Each corner of an air cylinder's two end caps needs a nut that does two jobs. It tightens a tie rod, and it offers the customer an M6 mounting thread in the same spot.

All depths are from the cap's mounting face. The cap is 26 mm thick, with a 9.3 mm through hole and a counterbore 12 mm wide and 6 mm deep. The tie rod is 6 mm with an M6 thread and ends 17 mm down. It is drawn up to 4.2 kN with 5 N m, and tools reach the nut only from the mounting face. The customer's flange lies flat on that face, and his M6 screw comes through a clearance hole in it. Tightening that screw must not add pull to the tie rod.

The place is wet daily. Quantity: 24,000 a year.

Two threads meet end to end here, so one M6 thread runs through the nut: the tie rod takes the inner part and the customer's screw the outer.

The head is 11.7 mm wide and 6 mm high, filling the counterbore flush. The mounting screw then pulls the head against the flange, not against the tie rod. A socket 6.1 mm across flats and 4.5 mm deep takes a 6 mm key from the only open side. Below it 12.5 mm of thread remain above the rod's end, about two diameters.

The 9 mm shank is 19.5 mm long. It holds 8.5 mm of the rod's thread and stops 0.5 mm short of the cap's inner face, so it doesn't stand out of the through hole. Its wall outside the thread is 35 mm², which gives 4,200 / 35 = 120 MPa.

At 24,000 a year, heading 304 wire forms head and socket without chips. Drilling and tapping follow.

CAD program (OpenSCAD, mm):

```openscad
// Sleeve nut. Draws the tie rod tight, and its thread is the cylinder's mounting thread.
//
// Z runs up from the counterbore's floor, where the head seats, to the cap's mounting face at Z = 6.

$fn = 96;

EDGE = 0.5;  // usual chamfer
SMALL_EDGE = 0.3;
NUT_SEAT_DEPTH = 6;
TIE_THREAD = [6, 1];  // ISO 15552 RT
// flush, so a mounting screw clamps the head to its flange and doesn't load the tie rod
NUT_HEAD_D = 11.7;
NUT_HEAD_L = NUT_SEAT_DEPTH;
NUT_SHANK_D = 9;
NUT_SHANK_L = 19.5;
NUT_SOCKET_AF = 6.1;
NUT_SOCKET_DEPTH = 4.5;
eps = 0.01;

// Half section of a round piece, from [diameter, height] points.
module half_section(points) {
    polygon([for (p = points) [p[0] / 2, p[1]]]);
}

module hexagon(af) {
    circle(r = af / 2 / cos(30), $fn = 6);
}

// Countersunk thread hole, up from Z = 0.
module tie_hole(length) {
    r = TIE_THREAD[0] / 2;
    sink_r = r + SMALL_EDGE;
    translate([0, 0, -eps]) {
        cylinder(r = r, h = length + 2 * eps);
        cylinder(r1 = sink_r + eps, r2 = 0, h = sink_r + eps);
    }
}

SLEEVE_NUT = [
    [NUT_SHANK_D - 2 * EDGE, -NUT_SHANK_L],
    [NUT_SHANK_D, EDGE - NUT_SHANK_L],
    [NUT_SHANK_D, 0],
    [NUT_HEAD_D, 0],
    [NUT_HEAD_D, NUT_HEAD_L - SMALL_EDGE],
    [NUT_HEAD_D - 2 * SMALL_EDGE, NUT_HEAD_L]
];

difference() {
    rotate_extrude()
        half_section(concat([[0, -NUT_SHANK_L]], SLEEVE_NUT, [[0, NUT_HEAD_L]]));
    translate([0, 0, NUT_HEAD_L - NUT_SOCKET_DEPTH])
        linear_extrude(NUT_SOCKET_DEPTH + eps)
            hexagon(NUT_SOCKET_AF);
    translate([0, 0, -NUT_SHANK_L])
        tie_hole(NUT_SHANK_L + NUT_HEAD_L - NUT_SOCKET_DEPTH);
}
```
